Under the front of a simulator's seat, a beam must bridge the 508 mm between two lengthwise frame tubes, with its top flush under a 4 mm deck. Two M8 bolts join the seat's mounts to it through the deck, 58 mm from each end, and together they press with up to 1.5 kN when a driver puts his weight on the seat's front edge; the nuts sit on the mounts, so the bolts must be fitted from below. A light cable hanger with an M4 thread hangs from the underside, 354 mm from the right-hand end, the beam moves with the cockpit, and 20 a year are needed.

Each bolt brings 750 N at only 58 mm from a support, so the bending moment is 750 × 0.058 = 44 N m. A 6061 box tube of 30 × 50 × 4 mm carries this at about 9 MPa, even at the section weakened by the bolt holes.

The ends are sawn square to 508 mm and welded between the frame tubes.

A bolt through the whole tube would squeeze its walls together. Each bolt therefore bears only on the upper wall. That wall has a 9.4 mm hole, and the lower wall a 15 mm one, through which the bolt's head and the key pass from below.

The hanger's M4 thread is cut into the 4 mm lower wall. All holes are made in a jig, so the bolts meet the holes of deck and seat mounts.

The model, in FreeCAD:

```python
"""Seat beam."""

import FreeCAD as App
import Part
from FreeCAD import Vector

CLEAR = {3: 3.4, 4: 4.5, 5: 5.5, 6: 6.6, 8: 9, 10: 11}
HEAD_WAY = {6: 12, 8: 15}  # lets a screw's head through the first wall of a tube
FRAME_TUBE, RUNNER_TUBE = (30, 50, 4), (60, 40, 4)
RUNNER_Y = 284
HANGER_Y = -100
SEAT_HALF_W = 222
MOUNT_T = 4
MOUNT_FOOT = 45
Z = Vector(0, 0, 1)


def plain(at, along, d, depth):
    return Part.makeCylinder(d / 2, depth + 2, at - along * 2, along)


def tapped(at, along, m, depth):
    """A metric thread of that depth, at its major diameter."""
    return plain(at, along, m, depth)


def one_wall(at, along, m, wall, across):
    """A screw that bears inside a tube: its hole in the wall at this point, and a way for its head in the other."""
    return [plain(at, along, CLEAR[m] + 0.4, wall), plain(at + along * across, -along, HEAD_WAY[m], wall)]


def bolted_top(section, points):
    return [hole for x, y in points for hole in one_wall(Vector(x, y, section[1] / 2), -Z, 8, section[2], section[1])]


CROSS_HALF = RUNNER_Y - RUNNER_TUBE[0] / 2
MOUNT_BOLT_Y = SEAT_HALF_W + MOUNT_T - MOUNT_FOOT + 15

w, h, wall = FRAME_TUBE
length = 2 * CROSS_HALF
holes = bolted_top(FRAME_TUBE, [(CROSS_HALF + side * MOUNT_BOLT_Y, 0) for side in (-1, 1)])
holes.append(tapped(Vector(CROSS_HALF - HANGER_Y, 0, -h / 2), Z, 4, wall))

outer = Part.makeBox(length, w, h, Vector(0, -w / 2, -h / 2))
inner = Part.makeBox(length + 2 * w, w - 2 * wall, h - 2 * wall, Vector(-w, -w / 2 + wall, -h / 2 + wall))

result = outer.cut(inner).cut(holes)
Part.show(result)
```
